Fingers, dust and a swinging cable bundle must be kept off a toothed belt on the side of a robot's forearm. The belt runs on two 82 mm pulleys, 340 mm apart, over a flat milled face 602 mm long and 256 mm wide with round ends. From the first pulley's axis, that face has M6 threads at (10, ±117), (173, ±117), (336, ±117), (−117, 0) and (463, 0) mm. The highest point inside is a shaft end 55 mm above the face. Round the second pulley sits a plate of 192 × 186 mm with its corners rounded to 34 mm, which shifts 3 mm either way when the belt is tensioned. The part comes off for belt service and carries no drive load. 300 are made a year.

I make this a shallow A356 hood, sand-cast over one core. It needs no die, and it can take the knocks of a forearm that works among presses.

It follows the outline of the face, 602 × 256 mm, and stands 64 mm high. With a 5 mm wall that leaves 59 mm inside, 4 mm over the highest shaft end. The outer edge is rounded to 14 mm so that cables slide over it.

The eight screws sit in scallops let into the side, where a straight key reaches them. Each has 8 mm of metal under its head. The wall follows each scallop inward and still leaves more than 5 mm to the shifting plate. Only the rim is faced; the holes and their small seats are drilled. The sides lean by 1.5° so that the pattern draws.

The model, in CadQuery:

```python
"""Belt cover."""

import math
import cadquery as cq

CLEAR = {3: 3.4, 4: 4.5, 5: 5.5, 6: 6.6, 8: 9, 10: 11, 12: 13.5, 16: 17.5, 20: 22}  # ISO 273 medium
STOCK = 3
DRAFT = 1.5

SIDE_R = 128
SIDE_L = 346
COVER_H, COVER_WALL, COVER_SEAT = 64, 5, 8
COVER_SCREWS = [(x, z) for x in (10, 173, 336) for z in (-117, 117)] + [(-117, 0), (SIDE_L + 117, 0)]


def side_slab(inset, z0, z1, radius):
    """The side outline drawn upwards with draft; radius: round its upper face."""
    width = 2 * (SIDE_R - inset)
    return (
        cq.Workplane("XY", origin=(SIDE_L / 2, 0, z0))
        .slot2D(SIDE_L + width, width)
        .extrude(z1 - z0, taper=DRAFT)
        .faces(">Z")
        .edges()
        .fillet(radius)
    )


def scallop(x0, x1, width, radius, z0, z1):
    """A rounded block that narrows downwards from z1 to z0."""
    oblong = cq.Sketch().rect(x1 - x0, width).vertices().fillet(radius)
    return (
        cq.Workplane("XY")
        .placeSketch(oblong)
        .extrude(z1 - z0, taper=DRAFT)
        .mirror("XY")
        .translate(((x0 + x1) / 2, 0, z1))
    )


def cut_at_screws(body, tool):
    """Cut the tool at each screw, with its x axis pointing out of the cover."""
    for x, y in COVER_SCREWS:
        angle = math.degrees(math.atan2(y, 0 if y else x))
        body = body.cut(tool.rotate((0, 0, 0), (0, 0, 1), angle).translate((x, y, 0)))
    return body


def belt_cover_casting():
    room = cut_at_screws(
        side_slab(COVER_WALL, -STOCK - 1, COVER_H - COVER_WALL, 9),
        scallop(-9.5 - COVER_WALL, 40, 2 * (9 + COVER_WALL), 8.5 + COVER_WALL, -STOCK - 2, COVER_H + 1),
    )
    cover = side_slab(0, -STOCK, COVER_H, 14).cut(room)
    return cut_at_screws(cover, scallop(-9.5, 30, 2 * 9, 8.5, COVER_SEAT + 2, COVER_H + 1))


# rim
rim = cq.Workplane("XY", origin=(SIDE_L / 2, 0, -STOCK - 1)).box(
    SIDE_L + 2 * SIDE_R + 20, 2 * SIDE_R + 20, STOCK + 1, centered=(True, True, False)
)
cover = belt_cover_casting().cut(rim)

# screws and screw seats
result = (
    cover.copyWorkplane(cq.Workplane("XY", origin=(0, 0, COVER_SEAT + 2)))
    .pushPoints(COVER_SCREWS)
    .cboreHole(CLEAR[6], 12, 2)
)
```
